- The fixed post under a coin cell while its can is pressed up into a sealing cup.
- Heights from the holder's floor, on which it stands in a 36 mm bore.
- The cell's can, 20 mm across, rests at 36.
- A sliding nest with a 20.1 mm bore surrounds the post. Its lower face is at 22 and must be stopped after sinking 6.1 mm.
- The nest's spring is 32 across outside, 28.4 inside, and needs 18 mm of length at rest.
- The cup's bore narrows from 20.0 to 19.9 mm, then curls inward from 3.2 mm above its mouth. The post may enter by up to 3.6 mm and must not touch.
- 19.6 kN downward, many thousand times, with electrolyte about.
- 300 a year.

Three heights settle the outline. The spring needs 18 mm under the nest's face at 22, so the foot is 4 high. The nest must stop at 15.9, so a step 27 across ends there, inside the spring. The cell rests at 36, which is the top.

The post is 20.0 across where the nest slides. Its last 4 mm shrink to 19.7, because this nose enters the 19.9 bore and needs 0.1 a side. Four millimetres is longer than the deepest entry of 3.6, so the thicker part stays out. A 0.2 chamfer keeps the top edge off the curl.

The foot is 35.96 across, and spreads the load to about 22 MPa on the holder. The nose sees about 67 MPa.

Wear and electrolyte together point to 440C. It is turned, hardened to 58 HRC and ground, with a relief groove at the post's shoulder for the wheel.

CAD program (CadQuery, mm):

```python
"""Anvil. Its nose carries the cell's can into the cup; its step stops the nest, and so keeps the nose off the curl."""

import math
import cadquery as cq

RUN = 0.04  # running or locating clearance, taken off the shaft
SLIP = 0.1  # loose sliding clearance
HONE = 0.2
EDGE = 0.5
BEVEL = 1
UNDERCUT_R, UNDERCUT_DEPTH, UNDERCUT_W = 0.6, 0.3, 2.5  # DIN 509 E, at ground shoulders
HOLDER_Z = 122.5
LOWER_H = 54
DIE_NUT_T = 5
NEST_PROUD = 8.5
NEST_DEPTH = 2.5
CELL_SEAT = 20.1  # takes IEC 60086 cells CR2016, CR2025 and CR2032: 20 across, 1.6 to 3.2 high
DIE_BORE = 36
DIE_BORE_L = 25
NEST_FLANGE_T = 3
NEST_TRAVEL = 6.1
ANVIL_FOOT, ANVIL_STEP_D, ANVIL_NOSE_D, ANVIL_NOSE_L, ANVIL_CONE_L = 4, 27, 19.7, 4, 1
DIE_NUT_Z = HOLDER_Z + LOWER_H
NEST_TOP = DIE_NUT_Z + DIE_NUT_T + NEST_PROUD
NEST_Z, ANVIL_Z = DIE_NUT_Z - NEST_FLANGE_T, DIE_NUT_Z - DIE_BORE_L


def undercut(d, shoulder, way):
    """A grinding relief from the shoulder, up (1) or down (-1), out to the ground diameter."""
    root = d / 2 - UNDERCUT_DEPTH
    return [
        (root, shoulder),
        (root, shoulder + way * (UNDERCUT_W - UNDERCUT_DEPTH / math.tan(math.radians(15)))),
        (d / 2, shoulder + way * UNDERCUT_W),
    ]


def circles(body, r, z):
    """The round edges of that radius at that height."""
    return body.edges("%CIRCLE").filter(lambda edge: abs(edge.radius() - r) + abs(edge.Center().z - z) < 0.001)


stop, top = NEST_Z - NEST_TRAVEL - ANVIL_Z, NEST_TOP - NEST_DEPTH - ANVIL_Z
post, neck = CELL_SEAT - SLIP, top - ANVIL_NOSE_L
relief = undercut(post, stop, 1)
foot_r, step_r, nose_r = (DIE_BORE - RUN) / 2, ANVIL_STEP_D / 2, ANVIL_NOSE_D / 2

anvil = (
    cq.Workplane("XZ")
    .polyline([
        (0, 0),
        (foot_r - BEVEL, 0),
        (foot_r, BEVEL),
        (foot_r, ANVIL_FOOT - EDGE),
        (foot_r - EDGE, ANVIL_FOOT),
        (step_r, ANVIL_FOOT),
        (step_r, stop - EDGE),
        (step_r - EDGE, stop),
        *relief,
        (post / 2, neck - ANVIL_CONE_L),
        (nose_r, neck),
        (nose_r, top - HONE),
        (nose_r - HONE, top),
        (0, top),
    ])
    .close()
    .revolve(360, (0, 0, 0), (0, 1, 0))
)
anvil = circles(anvil, step_r, ANVIL_FOOT).fillet(EDGE)
anvil = circles(anvil, *relief[0]).fillet(UNDERCUT_R)

result = anvil
```
